So that a lander's camera can range on a small rover, the rover's dark solar array needs a bright round mark at least 30 mm across. It stands on flat film in a gap between cells, from 135.5 to 182.5 mm behind the array's front edge, with its centre at 160 mm on the centreline; the film can't be drilled. Launch shakes it with 15 g, sunlight heats the array to 110 °C in vacuum, and only four are made a year, as light as is sensible.

The mark has to shine and look alike from every side, so I make it a low disc with a raised rim: 37 mm across and 5 mm high. It is turned from 6061, tumbled and nickel plated. Chamfers of 0.8 mm on both edges of the rim catch light from the side.

Since the film can't be drilled, it is bonded. A round foot, 40 mm across and 1.2 mm thick, gives 1,257 mm² of adhesive and leaves 4.5 mm to the cells in front and 2.5 mm to those behind. A square one of that width would give 1,600 mm². But the foot shines as well, and a square one's corners would stand out 9.8 mm past the disc: the camera would see a bright square, 40 mm across its sides and 57 mm across its corners, not a round mark.

A recess 31 mm wide and 2.5 mm deep forms the rim and takes out 5 g. The piece then weighs 10 g. At 15 g that pulls with 1.5 N at most, next to nothing for such a bond, so heat and vacuum are what the adhesive has to be chosen for: it must stand 110 °C, and give off so little vapour that none clouds the cells.

The model, in OpenSCAD:

```openscad
// Ranging mark for the solar array. Its origin is the middle of the foot's underside, on the film, 160 mm behind the array's front edge.

$fn = 96;

FITTING_FOOT_D = 40;  // round, because the foot shines too
FITTING_FOOT_T = 1.2;
FITTING_D = 37;
FITTING_H = 5;
FITTING_BORE = 31;
FITTING_SINK = 2.5;
FITTING_CHAMFER = 0.8;
eps = 0.01;

module fitting() {
    difference() {
        union() {
            cylinder(d = FITTING_FOOT_D, h = FITTING_FOOT_T);
            cylinder(d = FITTING_D, h = FITTING_H - FITTING_CHAMFER);
            translate([0, 0, FITTING_H - FITTING_CHAMFER])
                cylinder(r1 = FITTING_D / 2, r2 = FITTING_D / 2 - FITTING_CHAMFER, h = FITTING_CHAMFER);
        }
        translate([0, 0, FITTING_H - FITTING_SINK])
            cylinder(d = FITTING_BORE, h = FITTING_SINK + eps);
        translate([0, 0, FITTING_H - FITTING_CHAMFER])
            cylinder(r1 = FITTING_BORE / 2, r2 = FITTING_BORE / 2 + FITTING_CHAMFER + eps, h = FITTING_CHAMFER + eps);
    }
}

fitting();
```
